A chiller's floor pan rests on rails at its sides and needs a beam across it. The beam carries a 4.5 kg pump, one stand of a tank with 3.2 kg of water, and a pipe post.

Take x from the pan's centre, to the right seen from behind, y from the case's rear face, z from the pan's underside. The pan's floor is 1.52 mm thick; its walls' inner faces are at x ±213.56.

Seats are at z 20, for feet with 5.5 mm holes:
- pump: x 36/106 at y 297/393, on a foot from y 289 to 401
- tank stand: x −195/−135 at y 336
- post: x −54.2, y 386.

Cable mounts snap into 4.8 mm holes at x 13, y 294/396. There is room from y 268 to 420.

Leaked water stands up to 14 mm deep. It must reach a sensor in front of the beam and leave the pump dry. We build 1,500 a year.

A flat strip would sag with the floor, so this is a hat section, folded from 1.52 mm galvanised steel. It stands 18.5 mm high on two feet that reach 14 mm beyond the webs and are spot-welded to the pan. The feet lie from y 269 to 419, so each has 1 mm to spare for folding and welding. For this the section sits 1 mm to the rear of the pump's middle: centred under it, the front foot would reach y 420 and have no clearance. The pump's foot still lies on the flat, which runs from y 286 to 402. With an inertia of about 12,000 mm⁴, all 76 N of pump and water at mid-span bend it by 76 × 422³ / (48 × 210,000 × 12,000) = 0.05 mm.

The top has 116 mm of flat between its bends, enough for the pump's 112 mm foot. Its underside lies at z 18.5, above the leak's surface at 15.5, so pump and studs stay dry.

The beam is 422 mm long and ends 2.5 mm short of each wall. Without these gaps its webs would dam water behind it, away from the sensor.

Seven 5 mm holes take pressed-in studs, which need no access from below once the beam is welded down.

The model, in build123d:

```python
"""Cross member."""

from math import radians, sin
from build123d import *

X, Y, Z = Vector(1, 0, 0), Vector(0, 1, 0), Vector(0, 0, 1)
CUT, SIDES = Mode.SUBTRACT, (1, -1)
WIDTH = 435
T = 1.21
T_BASE = 1.52
BEND = 1.5
K_BASE = BEND + T_BASE
X_FRAME = WIDTH / 2 - 2 * T
Y_DECK, Z_DECK, DECK_FOOT = (283, 405), 20, 14  # the cross member; its feet keep 1 mm inside their room
SOCKET_WINDOW = ((99.5, 257), (208.5, 292.5))
TUBE_PITCH = 25.4
ROW_PITCH = TUBE_PITCH * sin(radians(60))
ROWS = [[(487 + ROW_PITCH * row, 22 + TUBE_PITCH * (i + row % 2 / 2)) for i in range(8)] for row in range(3)]  # y and z, from the rear row on
TIERS = [[ROWS[0][i + 1], ROWS[0][i], ROWS[1][i], ROWS[1][i + 1], ROWS[2][i + 1], ROWS[2][i]] for i in (6, 4, 2, 0)]
TUBES = [tier[k] for n, tier in enumerate(TIERS) for k in ((4, 5, 2, 3, 0, 1) if n % 2 else range(6))]  # as the refrigerant meets them
LINE_D = 6.35
SWITCH_TEE = Vector(-88, 360, TUBES[0][1])
CLIP_BAND = 0.6
CUSHION = 3
CLIP_WALL = CUSHION + CLIP_BAND
X_POST, Y_POST = SWITCH_TEE.X + LINE_D / 2 + CLIP_WALL, 388  # the pipe post's left face, and its middle in y
X_TANK = -165
Y_STANDS = (322, 476)
PUMP = Vector(-14, 345, 88)
Y_TRAY = 170
Z_TRAY = 229
TRAY_POSTS = [Pos(x, Y_TRAY + 4) for x in (-4, 109)]
POST_STUD = Pos(0, 12)
MOUNT_HOLE = 4.8
X_LEFT_LANE = -50
X_MIDDLE_LANE = 90
Y_SIGNAL_LANE = 286
X_LEAK_LEAD = 13
Z_POST_TIES = (45, 105, 180)
X_SOCKET_WING = SOCKET_WINDOW[0][0] - 12


def at(point, way=Z, across=None):
    """A place whose z axis points along way."""
    return Plane(Vector(point), x_dir=across, z_dir=way).location


def lift(height):
    return Pos(0, 0, height)


def on_faces(holders, *faces):
    """The places of the tie holders on these faces, or of all."""
    return [place for face in faces or holders for place in holders[face].values()]


PUMP_FEET = [(x, y) for x in (50, 120) for y in (-48, 48)]
SUMP_STUDS, STAND_STUDS = ([Pos(X_TANK + 30 * s, y + 14, z) for s in SIDES] for y, z in zip(Y_STANDS, (Z_DECK - T_BASE, 0)))
PUMP_STUDS = [Pos(PUMP.X + x, PUMP.Y + y, Z_DECK - T_BASE) for x, y in PUMP_FEET]
FOOT_STUDS, HEAD_STUDS = ([post * POST_STUD * lift(z) for post in TRAY_POSTS] + [Pos(X_POST + 27, Y_POST - 2, h - T_BASE)] for z, h in ((0, Z_DECK), (Z_TRAY - T_BASE, Z_TRAY)))  # the pipe post's last
DECK_STUDS = SUMP_STUDS + PUMP_STUDS + FOOT_STUDS[2:]
TIE_MOUNTS = {  # by the face that carries them; the bundle runs along each one's x
    "floor": {name: at((x, y, Z_TRAY + T), Z, way) for name, x, y, way in (
        ("left", X_LEFT_LANE, 245, Y), ("switches", X_LEFT_LANE, 325, -Y), ("cross1", -12, Y_SIGNAL_LANE, X), ("cross2", 55, Y_SIGNAL_LANE, X),
        ("middle1", X_MIDDLE_LANE, 318, Y), ("middle2", X_MIDDLE_LANE, 348, Y), ("middle3", X_MIDDLE_LANE, 448, -Y), ("front", 45, 497, X))},
    "rear": {"wall": at((40, Y_TRAY, 245), -Y, -X)},
    "left post": {f"riser{i + 1}": TRAY_POSTS[0] * at(Z * z, -Y, Z if i else Z - X) for i, z in enumerate(Z_POST_TIES)},
    "right post": {"pump1": TRAY_POSTS[1] * at((0, T_BASE, Z_POST_TIES[-1]), Y, X + Z)},
    "deck": {f"deck{i + 1}": at((X_LEAK_LEAD, y, Z_DECK), Z, -Y) for i, y in enumerate((396, 294))},
    "wing": {name: at((X_SOCKET_WING + T_BASE, y, z), X, way) for name, y, z, way in (("wing1", 82, 286, Y + Z / 4), ("wing2", 78, 266, Y + Z / 3), ("wing3", 82, 252, Y + Z / 2))},
}


def block(a, b, mode=Mode.ADD):
    a, b = Vector(a), Vector(b)
    with Locations((a + b) / 2):
        Box(*map(abs, b - a), mode=mode)


def flange(a, b, inward, up, height, t=T):
    """A right-angle bend and its leg, along the sharp outer corner from a to b."""
    with BuildSketch(Plane(a, x_dir=inward, z_dir=inward.cross(up))) as section:
        with Locations((BEND + t, BEND + t)):
            Circle(BEND + t)
            Circle(BEND, mode=CUT)
        Rectangle(BEND + t, BEND + t, align=Align.MIN, mode=Mode.INTERSECT)
        with Locations((0, BEND + t)):
            Rectangle(t, height - BEND - t, align=Align.MIN)
    extrude(section.sketch, (Vector(b) - Vector(a)).length, dir=Vector(b) - Vector(a))


def pierce(places, d):
    with Locations(*places):
        Cylinder(d / 2, 14, mode=CUT)


x, (y0, y1) = X_FRAME - K_BASE - 1, Y_DECK
with BuildPart() as part:
    block((-x, y0 + K_BASE, Z_DECK - T_BASE), (x, y1 - K_BASE, Z_DECK))
    for y, inward in ((y0, Y), (y1, -Y)):
        flange((-x, y, Z_DECK), (x, y, Z_DECK), inward, -Z, Z_DECK - T_BASE - K_BASE, T_BASE)
        flange(Vector(-x, y, T_BASE) + inward * T_BASE, Vector(x, y, T_BASE) + inward * T_BASE, Z, -inward, DECK_FOOT + T_BASE, T_BASE)
    pierce(DECK_STUDS, 5)
    pierce(on_faces(TIE_MOUNTS, "deck"), MOUNT_HOLE)

result = part.part
```
